- Rear member of the upper deck's frame on a cleanroom cart. It also carries the push handle.
- Datum: cart centreline x = 0; heights from the floor. The cart is 680 mm wide.
- Two hollow legs, 30 × 30 mm, end under it at 650 mm, centred at x ±325.
- Side members of 30 × 30 × 1.5 mm tube meet it at the corners. No tube end may stay open.
- A hollow rim, 25 mm wide, stands on it at 680 mm, flush at the rear. Its air hole is at x = 0, 15 mm in from the rear face.
- The handle's two ends, 25 mm tube, meet the rear face squarely at x ±255, height 665 mm.
- A 2 mm pan meets the front face, its top at 677 mm.
- During building, air from rim, handle and side members passes through this part and down the legs, to vents in the lower frame that are welded shut last.
- Load: 200 N forward on the handle's bar, 215 mm above its ends.
- Neighbours are bare 304 stainless, wiped with isopropanol. 200 a year.

The handle mainly twists this rail. Each end passes on 200 × 215 / 2 = 21,500 Nmm, and a closed tube resists twist far better than an open section. In 30 × 30 × 1.5 mm tube the shear is 21,500 / (2 × 28.5² × 1.5) = 9 MPa. Several times that beside a small hole is still safe in 304.

The tube is sawn from stock to 680 mm on its outer face, with a 45° mitre at each end. The mitres close the corners and join the bores of neighbouring rails. Corners of 2 mm radius leave a 26 mm flat, enough for the 25 mm handle tube.

Five 3 mm holes link the hollows, each hidden inside a joint: one up into the rim, two back into the handle and two down into the legs. The leg holes are at x ±317.5, because on the legs' axes they would fall on the mitre seams.

CAD program (build123d, mm):

```python
"""Top rear rail, drawn about its middle, which lies 665 mm above the floor; the cart's rear is toward -y."""

from build123d import *

WIDTH, DEPTH = 680, 630
TUBE, CORNER = 30, 2
WALL = 1.5
LOWER_DECK, UPPER_DECK = 230, 680  # top of the rails, above the floor
RIM_W, RIM_H = 25, 40  # both decks
CROSS, CROSS_HOLE = 20, 12.3  # tubes under the pan
VENT = 3
SHEET = 2
FOOT_T = 4
HANDLE_SPAN = 510
POD_Y = -40
PIN_X, PIN_DOOR_Y, PIN_BACK_Y = 115, 80, -120
CASTOR_H = 145
LEG_X = (WIDTH - TUBE) / 2
INNER_W, INNER_D = WIDTH - 2 * TUBE, DEPTH - 2 * TUBE
LEG_FOOT = CASTOR_H + FOOT_T
LEG_L = UPPER_DECK - TUBE - LEG_FOOT
TOP, UNDER, INNER, OUTER = 0, 180, -90, 90
TO_RIM = [(0, 0, VENT, TOP)]
TO_RAIL = [(0, (RIM_W - TUBE) / 2, VENT, UNDER)]
TO_CROSS = [(POD_Y + y, 0, VENT, INNER) for y in (PIN_BACK_Y, PIN_DOOR_Y)]
TO_LEGS = [(side * (LEG_X - TUBE / 4), 0, VENT, UNDER) for side in (-1, 1)]
TO_HANDLE = [(side * HANDLE_SPAN / 2, 0, VENT, OUTER) for side in (-1, 1)]
TO_LOWER_RAILS = [(LEG_FOOT + LEG_L / 2 - LOWER_DECK + TUBE / 2, 0, VENT, wall) for wall in (TOP, INNER)]
TO_AIR = [(0, 0, VENT, UNDER)]
TUBES = {
    "leg": (LEG_L, TUBE, TUBE, (), TO_LOWER_RAILS),
    "top_front_rail": (WIDTH, TUBE, TUBE, (-1, 1), []),
    "top_side_rail": (DEPTH, TUBE, TUBE, (-1, 1), TO_CROSS),
    "top_rear_rail": (WIDTH, TUBE, TUBE, (-1, 1), TO_RIM + TO_LEGS + TO_HANDLE),
    "lower_front_rail": (INNER_W, TUBE, TUBE, (), []),
    "lower_side_rail": (INNER_D, TUBE, TUBE, (), TO_RIM + TO_CROSS + TO_AIR),
    "lower_rear_rail": (INNER_W, TUBE, TUBE, (), TO_RIM),
    "front_cross_member": (INNER_W, CROSS, CROSS, (), [(0, 0, CROSS_HOLE, wall) for wall in (TOP, UNDER)]),
    "rear_cross_member": (INNER_W, CROSS, CROSS, (), [(x, 0, CROSS_HOLE, wall) for wall in (TOP, UNDER) for x in (-PIN_X, PIN_X)]),
    "lower_side_rim": (INNER_D, RIM_W, RIM_H, (), TO_RAIL),
    "lower_rear_rim": (INNER_W, RIM_W, RIM_H, (), TO_RAIL),
    "upper_side_rim": (DEPTH - SHEET, RIM_W, RIM_H, (1,), []),
    "upper_rear_rim": (WIDTH, RIM_W, RIM_H, (-1, 1), TO_RAIL),
}


def on_wall(w, h, along, across, wall):
    """A place on a box tube's outside, with z pointing out."""
    return Rot(X=wall) * Pos(along, across, (h if wall in (TOP, UNDER) else w) / 2)


def box_tube(length, w, h, mitred, holes):
    """Along x, about its middle; mitres leave the outer face, at -y, longest."""
    with BuildPart() as tube:
        with BuildSketch(Plane.YZ):
            RectangleRounded(w, h, CORNER)
            RectangleRounded(w - 2 * WALL, h - 2 * WALL, CORNER - WALL, mode=Mode.SUBTRACT)
        extrude(amount=length / 2, both=True)
        for end in mitred:
            split(bisect_by=Plane((end * length / 2, -w / 2, 0), z_dir=(-end, -1, 0)))
        for along, across, d, wall in holes:
            with Locations(on_wall(w, h, along, across, wall)):
                Cylinder(d / 2, 4 * WALL, mode=Mode.SUBTRACT)
    return tube.part


result = box_tube(*TUBES['top_rear_rail'])
```
